At a robot's elbow the harness has to cross from the casing to the outside of the lower arm, without the arm ever catching it. Positions are x forward and z up from the elbow axis, and distance outboard from a cast pad's face.

- The pad is 18 mm wide and 44 high, with two M6 threads at x = 105, z = 53 and 79.
- The lower arm's body lies 33 to 115 mm outboard. At the end of its travel its edge comes up to z = 61 near x = 126; above that is free.
- Twelve leads and hoses, about 20 x 26 mm together, run straight outboard, centred on x = 114, z = 90. They need holding until they are past the arm's thickness.
- Allow a 50 N tug in any direction, 112 mm outboard.
- No edge may cut the leads.
- 1,500 a year.

The only safe way across is the strip above z = 61, so the bracket reaches out there as an upright blade, from z = 70 to 108. Its lower edge clears the arm by 9 mm. The blade stands at x = 124 to 128, right in front of the bundle, and ends 124 mm outboard, past the arm.

It is one piece of 4 mm S235 with a single bend: the foot lies on the pad with two 6.6 mm holes, and the blade turns off it. A tug of 50 N across the blade, 108 mm from the bend, gives 5.4 N m. On a section of 38 × 4² / 6 = 101 mm³ that is 53 MPa.

Ties hold the bundle at 59 and 112 mm outboard. Notches 6 wide and 2 deep in both edges keep them from sliding. The bent piece is tumbled before powder coating, which takes the sharpness off the edges that the leads touch.

CAD program (build123d, mm):

```python
"""Harness bracket. x and z are the brief's; outboard is -y, and the pad's face lies at y = -76."""

import math
from collections import namedtuple
from build123d import *

CLEARANCE = {3: 3.4, 4: 4.5, 5: 5.5, 6: 6.6, 8: 9, 10: 11, 12: 13.5}  # ISO 273, medium
COUNTERBORE = {3: 6, 4: 8, 5: 9.5, 6: 11, 8: 15, 10: 19, 12: 20}
LEAD_IN = 0.5  # chamfer on seats, pilots and shaft ends
SQUEEZED, GROOVE_W = 0.8, {1.5: 2, 2: 2.5}  # an O-ring's room as a share of its cord; cord: width of its groove
MARK_W = 1
DRILL_POINT = 140
SHEET = 2
WAYS = {"+X": (1, 0, 0), "-X": (-1, 0, 0), "+Y": (0, 1, 0), "-Y": (0, -1, 0), "+Z": (0, 0, 1), "-Z": (0, 0, -1)}
Holes = namedtuple("Holes", "kind way level spots steps pitch", defaults=[0])
Step = namedtuple("Step", "d depth fit", defaults=[""])  # fit: a seat's tolerance


def at_angles(across, angles, centre=(0, 0)):
    return [(centre[0] + across / 2 * math.cos(math.radians(a)), centre[1] + across / 2 * math.sin(math.radians(a))) for a in angles]


def grid(first, second):
    return [(a, b) for a in first for b in second]


def box(a0, a1, b0, b1):
    return [(a0, b0), (a1, b0), (a1, b1), (a0, b1)]


def square(size, centre=(0, 0), height=None):
    return box(centre[0] - size / 2, centre[0] + size / 2, centre[1] - (height or size) / 2, centre[1] + (height or size) / 2)


def clear(way, level, spots, size, depth, sunk=0):
    return Holes("drill", way, level, spots, [*([Step(COUNTERBORE[size], sunk)] if sunk else []), Step(CLEARANCE[size], depth + 0.5)])


CENTRE = (0, 0)
WEB_PAD_Y = -76
WEB_PAD_SCREWS = grid([105], (53, 79))
CROSSING_T, CROSSING_PATH = 4, [(96, WEB_PAD_Y - 2), (126, WEB_PAD_Y - 2), (126, -200)]
CROSSING_Z, CROSSING_NOTCH, CROSSING_TIES = (70, 108), 2, (-135, -188)
CROSSING_SIDE = [(96, 44, 4), (114, 44, 4), (114, CROSSING_Z[0], 4), (130, CROSSING_Z[0]), (130, CROSSING_Z[1]), (96, CROSSING_Z[1], 16)]


def point(axis, level, a, b):
    return {"X": (level, a, b), "Y": (a, level, b), "Z": (a, b, level)}[axis[-1]]


def seat(way, level, spot=CENTRE, spin=0):
    """The place of a piece that stands on a face, with its z along the way."""
    return Plane(point(way, level, *spot), x_dir=(0, 1, 0) if way[1] == "X" else (1, 0, 0), z_dir=WAYS[way]).location * Rot(0, 0, spin)


def plane(axis, level):
    return {"X": Plane.YZ, "Y": Plane.XZ, "Z": Plane.XY}[axis].offset(-level if axis == "Y" else level)


def outline(axis, level, points, radius=0):
    """A sketch of a polygon with round corners; a third number in a point is that corner's own radius."""
    with BuildSketch(plane(axis, level)) as sketch:
        Polygon(*[p[:2] for p in points], align=None)
        radii = [p[2] if len(p) > 2 else radius for p in points]
        for r in sorted(set(radii) - {0}):
            fillet([sketch.vertices().sort_by_distance((*p[:2], 0))[0] for p, own in zip(points, radii) if own == r], r)
    return sketch.sketch


def beside(path, by, closed=False):
    """The path moved to its left."""
    moved = []
    for k, p in enumerate(path):
        legs = [(path[k - 1], p)] * (closed or k > 0) + [(p, path[(k + 1) % len(path)])] * (closed or k < len(path) - 1)
        normals = [Vector(a[1] - b[1], b[0] - a[0]).normalized() for a, b in legs]
        mitre = (normals[0] + normals[-1]) * (by / (1 + normals[0].dot(normals[-1])))
        moved.append((p[0] + mitre.X, p[1] + mitre.Y, *p[2:]))
    return moved


def prism(axis, start, end, points, radius=0, mode=Mode.ADD):
    extrude(outline(axis, min(start, end), points, radius), abs(end - start), dir=WAYS["+" + axis], mode=mode)


def spin(points, radius=0, mode=Mode.ADD):
    """Revolves (r, z) points about z."""
    revolve(outline("Y", 0, points, radius), Axis.Z, mode=mode)


def wrap(circles, by=0):
    """Start, middle and end of each arc of a line that is wrapped round the circles, so far outside them."""
    if len(circles) == 1:
        circles, normals = circles * 2, [0, 180]
    else:
        normals = [math.degrees(math.atan2(q[1] - p[1], q[0] - p[0]) - math.acos((p[2] - q[2]) / math.dist(p[:2], q[:2]))) for p, q in zip(circles, circles[1:] + circles[:1])]
    return [at_angles(2 * (r + by), [first, first + (last - first) % 360 / 2, last], (a, b)) for (a, b, r), first, last in zip(circles, normals[-1:] + normals, normals)]


def wrapped(axis, level, circles, by=0):
    arcs = wrap(circles, by)
    with BuildSketch(plane(axis, level)) as sketch:
        with BuildLine():
            for arc, following in zip(arcs, arcs[1:] + arcs[:1]):
                ThreePointArc(*arc)
                if len(circles) > 1:
                    Line(arc[-1], following[0])
        make_face()
    return sketch.sketch


def band(way, level, circles, inner, outer, height):
    """A closed strip that follows the wrapped line."""
    with BuildPart() as strip:
        extrude(wrapped(way[1], level, circles, outer), height, dir=WAYS[way])
        extrude(wrapped(way[1], level, circles, inner), height, dir=WAYS[way], mode=Mode.SUBTRACT)
    return strip.part


def engraving(mark):
    with BuildPart() as line:
        extrude(wrapped(mark.way[1], mark.level, [(*spot, MARK_W / 2) for spot in (mark.start, mark.end)]), mark.depth, both=True)
    return line.part


def drill(*patterns):
    cuts = [band(g.way, g.level, g.circles, -GROOVE_W[g.cord] / 2, GROOVE_W[g.cord] / 2, -SQUEEZED * g.cord) for g in patterns if g.kind == "groove"]
    cuts += [engraving(mark) for mark in patterns if mark.kind == "mark"]
    for holes in [h for h in patterns if isinstance(h, Holes)]:
        points, top = [(0, 0)], 0
        for d, depth, lead in holes.steps:
            points += [(d / 2 + LEAD_IN, -top), (d / 2, -top - LEAD_IN)] if lead else [(d / 2, -top)]
            points.append((d / 2, -depth))
            top = depth
        tip = 0 if holes.kind == "bore" else d / 2 / math.tan(math.radians(DRILL_POINT / 2))
        with BuildPart() as hole:
            spin(points + [(0, -top - tip)])
        cuts += [seat(holes.way, holes.level, spot) * hole.part for spot in holes.spots]
    if cuts:
        add(cuts, mode=Mode.SUBTRACT)


def fold(axis, start, end, path, thickness=SHEET):
    """Sheet bent along a middle line, at an inside radius of one thickness."""
    turns = [0, *[math.copysign(1, (b[0] - a[0]) * (c[1] - b[1]) - (b[1] - a[1]) * (c[0] - b[0])) for a, b, c in zip(path, path[1:], path[2:])], 0]
    left, right = ([(*p, (1 if t == side else 2) * thickness * abs(t)) for p, t in zip(beside(path, side * thickness / 2), turns)] for side in (1, -1))
    prism(axis, start, end, left + right[::-1])


with BuildPart() as bracket:
    fold("Z", CROSSING_SIDE[0][1], CROSSING_Z[1], CROSSING_PATH, CROSSING_T)
    prism("Y", CROSSING_PATH[-1][1], WEB_PAD_Y, CROSSING_SIDE, mode=Mode.INTERSECT)
    for spot in grid(CROSSING_TIES, CROSSING_Z):
        prism("X", 120, 130, square(6, spot, 2 * CROSSING_NOTCH), 1, Mode.SUBTRACT)
    drill(clear("-Y", WEB_PAD_Y - CROSSING_T, WEB_PAD_SCREWS, 6, CROSSING_T))

result = bracket.part
```
